We need the core that joins eight magnets to a servo motor's shaft and carries their flux from pole to pole. It turns at 4,500 rpm with 2 N m peak. Datum: shaft axis and the hub's front face; angles from the key.

- Shaft: 11.98 mm seat to z 27.8, then 11 mm. A 4 mm key, 20 long, is centred at z 13.9 and stands 1.5 above the seat. A collar meets the front face.
- Magnets: 82° arcs, inner radius 14.75, 25.4 long, bonded in two rows from z 3 to 53.8. Pole centres at 20°, 110°, 200° and 290°. The front row needs a stop.
- Spacing pins: 1.5 × 8, pressed in between magnets at the middle of each row, not past radius 18.75.
- Winding: bore 39.

The key's slot must not leave it out of balance. 1,000 a year.

Flux has to cross this piece, so it is low-carbon steel, in the free-cutting grade 11SMnPb30. It is turned from bar, with the magnets' seat and the bore cut in one chucking.

The seat is 29.45 mm in diameter, which leaves 0.025 mm for glue under the magnets. A rim 34.5 mm in diameter and 3 mm long stops the front row. The 12 mm bore runs only to z 27.8. An 18 mm recess behind it saves weight and leaves 5.7 mm of steel under the magnets.

The peak torque puts 2 / 0.006 = 333 N on the key. Over 16 × 1.3 mm of flank that is 16 MPa.

Eight pin holes, 4.3 mm deep, are drilled in a jig that the keyway indexes, so the poles are timed to the key. They stay blind above the recess. The keyway takes 11.4 g mm from its side, and the key puts 6.4 back. Two 3 mm holes opposite the keyway, one in each end face, offset the 5 g mm that remain, so the hub is in balance only with its key in.

The model, in CadQuery:

```python
"""Rotor hub. Its keyway lies toward +x."""

import math
import cadquery as cq

INCH = 25.4
EDGE_BREAK = 0.3
DRILL_POINT = 118
LEAD_ANGLE = 110
HUB_BORE = 12
KEY_W = 4
KEY_IN_HUB = 1.8
HUB_D, RIM_D, RIM_L, HUB_RECESS_D, HUB_RECESS_L = 29.45, 34.5, 3, 18, 26
POLES = 4
MAGNET_ROWS = 2
MAGNET_L = INCH
PIN_D = 1.5
PIN_SUNK = 4.3
BALANCE_D, BALANCE_R, BALANCE_DEPTHS = 3, 12, (5, 2)  # front and rear; they offset the keyway with its key in
HUB_L = RIM_L + MAGNET_ROWS * MAGNET_L
HUB_SEAT_L = HUB_L - HUB_RECESS_L
SENSOR_ANGLE = 270


def drilled_hole(d, depth):
    """The room of a blind hole with the drill's point, from z = 0 down."""
    tip = depth + d / 2 / math.tan(math.radians(DRILL_POINT / 2))
    return (
        cq.Workplane("XZ")
        .polyline([(0, 0), (d / 2, 0), (d / 2, -depth), (0, -tip)])
        .close()
        .revolve(360, (0, 0), (0, 1))
    )


OUTER_COILS = [LEAD_ANGLE + 120 * k for k in range(3)]
NORTH_ANGLE = (OUTER_COILS[0] - SENSOR_ANGLE) % (720 / POLES)  # from the key
POLE_ANGLES = [NORTH_ANGLE + 360 / POLES * k for k in range(POLES)]
MAGNET_PINS = [(angle + 180 / POLES, RIM_L + (row + 0.5) * MAGNET_L) for row in range(MAGNET_ROWS) for angle in POLE_ANGLES]

pin_hole = drilled_hole(PIN_D, PIN_SUNK).rotate((0, 0, 0), (0, 1, 0), 90)
front_hole, rear_hole = (drilled_hole(BALANCE_D, depth) for depth in BALANCE_DEPTHS)

hub = (
    cq.Workplane("XY")
    .circle(HUB_D / 2)
    .extrude(HUB_L)
    .union(cq.Workplane("XY").circle(RIM_D / 2).extrude(RIM_L))  # stops the magnets
    .faces(">Z")
    .workplane(origin=(0, 0, HUB_L))
    .cboreHole(HUB_BORE, HUB_RECESS_D, HUB_RECESS_L)
    .faces("<Z or >Z")
    .edges()
    .chamfer(EDGE_BREAK)
)
hub = hub.cut(
    cq.Workplane("XY").box(HUB_BORE / 2 + KEY_IN_HUB, KEY_W, HUB_SEAT_L, centered=(False, True, False))
)
for angle, z in MAGNET_PINS:
    hub = hub.cut(pin_hole.translate((HUB_D / 2, 0, z)).rotate((0, 0, 0), (0, 0, 1), angle))
hub = hub.cut(front_hole.rotate((0, 0, 0), (1, 0, 0), 180).translate((-BALANCE_R, 0, 0)))
hub = hub.cut(rear_hole.translate((-BALANCE_R, 0, HUB_L)))

result = hub
```
